- Finger rest at the rear of a small glass syringe. Two fingers pull back on it while the thumb pushes the plunger with up to 20 N. They also pull with up to 25 N to free a stuck needle.
- Datum: the barrel's rear end. The glass is 5.7 mm across, with a 0.2 mm chamfer on its rim and a 1.4 mm wide funnel in its end. It is cemented and wants 0.1 mm of cement all round, at no more than 1.5 MPa.
- A plunger passes through on the axis: 0.7 mm wire with a soft cap of 0.86 mm, which is taken out and refitted by hand and must not be nicked.
- The plunger's boss stops 11.1 mm behind the datum; keep 10 mm free for fingertips.
- The syringe lies in a 12 mm wide tray slot, and must not roll on a bench. The button behind is 7 mm across.
- Rinsed with water, ethanol, acetone and hexane. 20,000 a year.

Fingers want width and the tray allows 12 mm, so the disc is 10.5 mm across, which leaves 2.4 mm of ledge beyond the glass on the two round sides. Two milled flats, 8 mm apart, stop it rolling and still keep the 7 mm button off the bench.

The socket is 5.9 mm wide for the cement line and 1.4 mm deep. Less the glass's chamfer, that bonds π × 5.7 × 1.2 = 21 mm², or 1.2 MPa at 25 N.

The floor behind it is 0.8 mm thick, which leaves 10.3 mm to the boss. Its 1.2 mm hole clears the cap by 0.17 mm a side. It is also narrower than the glass's funnel, so a cap going in doesn't meet the end of the barrel. A countersink to 2.2 mm takes away the edge that would nick it on the way in. The hole's front edge, in the socket's floor, is rounded to a 0.1 mm radius, which opens it to the funnel's 1.4 mm: a sharp edge would stand 0.1 mm inside the funnel's mouth and could nick the cap on the way out.

Stainless 303 cuts freely and stands the solvents. Socket and hole are turned in one chucking, which keeps them concentric.

The part in build123d (millimetres):

```python
"""Flange: z = 0 is its rear face, and z points the way the needle does; the barrel's rear end sits on the socket's floor, at z = 0.8."""

from build123d import *

FLANGE_D, FLANGE_T, FLANGE_FLATS, FLANGE_EDGE = 10.5, 2.2, 8, 0.2
SOCKET_D, SOCKET_DEPTH = 5.9, 1.4
FLANGE_HOLE, FLANGE_MOUTH = 1.2, 2.2  # countersunk at the rear, so that the edge there doesn't nick the cap going in
FLANGE_HOLE_ROUND = 0.1  # on the front edge, in the socket's floor, so that it doesn't nick the cap coming out
ON_END = (Align.CENTER, Align.CENTER, Align.MIN)

with BuildPart() as flange:
    Cylinder(FLANGE_D / 2, FLANGE_T, align=ON_END)
    chamfer(flange.edges().filter_by(GeomType.CIRCLE), FLANGE_EDGE)
    Box(FLANGE_D, FLANGE_FLATS, FLANGE_T, align=ON_END, mode=Mode.INTERSECT)
    with Locations((0, 0, FLANGE_T)):
        Hole(SOCKET_D / 2, SOCKET_DEPTH)
    with Locations(Rot(180, 0, 0)):
        CounterSinkHole(FLANGE_HOLE / 2, FLANGE_MOUTH / 2, counter_sink_angle=90)
    fillet(flange.faces().filter_by(Plane.XY).sort_by(Axis.Z)[1].inner_wires()[0].edges(), FLANGE_HOLE_ROUND)

result = flange.part
```
